- Main part of the hood over a flow controller's sensor, valve and board.
- Datum: centre of the body's top face, 38.1 x 76.2; y with the flow, x to the right, z up.
- Inside: board up to z 98.6.
- Connector: 15-way D-sub at x 8.1, y -14.5. Its flange is clamped under the top at z 103.3 by two 4-40 posts, 33.3 apart along y, and takes the cable's plugging force.
- Trimmers: reached from the right at y -29.5, z 36.6, 47.6, 58.6 and 69.6.
- Inlet flange: its top is level with the body. M3 hole 5.3 beyond the end; from 6.2 outwards only 12 of its width is flat.
- A second panel closes the outlet end and left side up to z 100.1 and is welded on.
- Indoor use, wiped clean. 3,000 a year.

The hood is a box 38 wide and 104 deep. Folded from one sheet, it would leave no room for the tool at the last walls. So this piece has only the top, the inlet end and the right side at full depth. The other two edges get lips 4 deep, where the second panel is welded.

It is 304 sheet, 0.8 thick, cut flat and folded with one inside radius of 0.8. Small reliefs at the corners and beside the tab keep the bends from tearing.

The top is 0.8 thick with its outside at z 104.1, which puts its underside on the connector's flange. The D-shaped opening clears the shell by 0.3 all round, and two 3.2 holes take the posts. Four 4.0 holes in the right side let a screwdriver reach the trimmers.

At the inlet foot a tab 19.4 wide turns outwards. It narrows to a tongue of 10.6 so that it stays on the flange's flat, and has a 3.6 hole for the M3 screw.

CAD program (build123d, mm):

```python
"""Cover. The hood: top, inlet end and one side, with a lip on the other two edges."""

from math import radians, tan
from build123d import *

WIDTH, HEIGHT, LENGTH, TOP = 38.1, 25.4, 76.2, 129.5
OVER_BEADS = 124
FITTING = 15.7
FLANGE_T = 9.5
BOSS = OVER_BEADS - 2 * FITTING - FLANGE_T - LENGTH
SHEET, BEND_R, SEAM, WELD_GAP, COVER_H = 0.8, 0.8, 0.15, 0.05, TOP - HEIGHT
OUTER_R = BEND_R + SHEET
CORNER_SLIT, CORNER_SLOPE = 0.3, 1.2  # corner reliefs
WALL_H, END_W, NECK_W = COVER_H - OUTER_R, WIDTH - 2 * (SHEET + WELD_GAP), WIDTH - 2 * (OUTER_R + CORNER_SLIT)
BACK_H = COVER_H - 4  # the box is too deep for the brake, so two walls are welded on and brushed flush
TAB_W, TAB_L, TAB_R, TONGUE_W, TONGUE_L, TAB_HOLE, TAB_SCREW = 19.4, 5.6, 3, 10.6, 9.2, 3.6, 5.3
REAR_SCREW = 4.1  # for the second panel's tab; this piece has only the inlet tab
TAB_SLIT = 0.5  # bend relief beside the tabs
TRIM_Y, TRIM_Z, TRIM_HOLE = 8.6, (62, 73, 84, 95), 4  # ways to the zero, span, mid-scale and response trimmers
DSUB_X = 8.1
DSUB_Y = 23.6
POST_PITCH = 33.32
SHELL_L = 25.25
SHELL_W = 8.36
SHELL_T = 0.4
SHELL_R = 2.6
POST_HOLE = 3.2


def ring(inside, outside):
    with BuildSketch() as s:
        Circle(outside / 2)
        Circle(inside / 2, mode=Mode.SUBTRACT)
    return s.sketch


def grid(dx, dy, x=0, y=0):
    """The corners of a rectangle about (x, y); two points if one side is 0."""
    return list(dict.fromkeys((x + i * dx / 2, y + j * dy / 2) for i, j in ((-1, -1), (1, -1), (1, 1), (-1, 1))))


def d_shape(grow=0):
    """The inside of the connector's shell, its wide side toward +x, grown all round."""
    length = SHELL_L + 2 * SHELL_R * (1 / tan(radians(40)) - 1)
    with BuildSketch() as s:
        Trapezoid(length, SHELL_W, 80, rotation=90)
        fillet(s.vertices(), SHELL_R)
        if grow:
            offset(amount=grow)
    return s.sketch


def cover_top_holes():
    with BuildSketch() as s:
        add(d_shape(SHELL_T + 0.3))
        with Locations(grid(0, POST_PITCH)):
            Circle(POST_HOLE / 2)
    return s.sketch.moved(Pos(DSUB_X, DSUB_Y - LENGTH / 2))


def tab_outline(inlet):
    """The flat of a tab; y runs out from the cover's end face."""
    with BuildSketch() as s:
        for wide, long in ((TAB_W, TAB_L), (TONGUE_W, TONGUE_L)) if inlet else ((TAB_W, BOSS),):
            with Locations((0, BEND_R)):
                Rectangle(wide, long - BEND_R, align=(Align.CENTER, Align.MIN))
            fillet(s.vertices().group_by(Axis.Y)[-1], TAB_R)
        with Locations((0, TAB_SCREW if inlet else REAR_SCREW)):
            Circle(TAB_HOLE / 2, mode=Mode.SUBTRACT)
    return s.sketch


def tab_notch():
    """What an end wall loses at its foot to the tab's bend and its reliefs."""
    with BuildSketch() as s:
        Rectangle(TAB_W, 2 * OUTER_R)
        with Locations(grid(TAB_W + TAB_SLIT, 0)):
            Rectangle(TAB_SLIT, 2 * OUTER_R + SHEET)
    return s.sketch


def end_outline(foot):
    """The flat of an end of the hood, from its bend down to the height `foot`."""
    with BuildSketch() as s:
        Polygon((0, foot), (END_W / 2, foot), (END_W / 2, WALL_H - CORNER_SLOPE), (NECK_W / 2, WALL_H), (0, WALL_H), align=None)
        mirror(about=Plane.YZ)
        add(tab_notch(), mode=Mode.SUBTRACT)
    return s.sketch


def bend(centre, start, along, length):
    """A quarter bend about the axis `along`, beginning in the direction `start`."""
    with BuildSketch(Plane(centre, start, along)) as s:
        add(ring(2 * BEND_R, 2 * OUTER_R))
        Rectangle(OUTER_R, OUTER_R, align=Align.MIN, mode=Mode.INTERSECT)
    extrude(s.sketch, length / 2, both=True)


x, y = WIDTH / 2 - OUTER_R, LENGTH / 2 - OUTER_R
with BuildPart() as p:
    with BuildSketch(Plane.XY.offset(COVER_H)):
        Rectangle(2 * x, 2 * y)
        add(cover_top_holes(), mode=Mode.SUBTRACT)
    extrude(amount=-SHEET)
    for side, foot in ((1, SEAM), (-1, BACK_H)):
        bend((side * x, 0, WALL_H), (0, 0, 1), (0, side, 0), LENGTH)
        with Locations((side * (WIDTH - SHEET) / 2, 0, (foot + WALL_H) / 2)):
            Box(SHEET, LENGTH, WALL_H - foot)
        bend((0, -side * y, WALL_H), (0, 0, 1), (side, 0, 0), NECK_W)
        extrude(Plane.XZ.offset(side * (LENGTH - SHEET) / 2) * end_outline(foot), SHEET / 2, both=True)
    with Locations([Plane((0, TRIM_Y - LENGTH / 2, z - HEIGHT), z_dir=(1, 0, 0)) for z in TRIM_Z]):
        Hole(TRIM_HOLE / 2)
    bend((0, -LENGTH / 2 - BEND_R, OUTER_R), (0, 0, -1), (1, 0, 0), TAB_W)
    extrude(Location((0, -LENGTH / 2), 180) * tab_outline(True), SHEET)

result = p.part
```
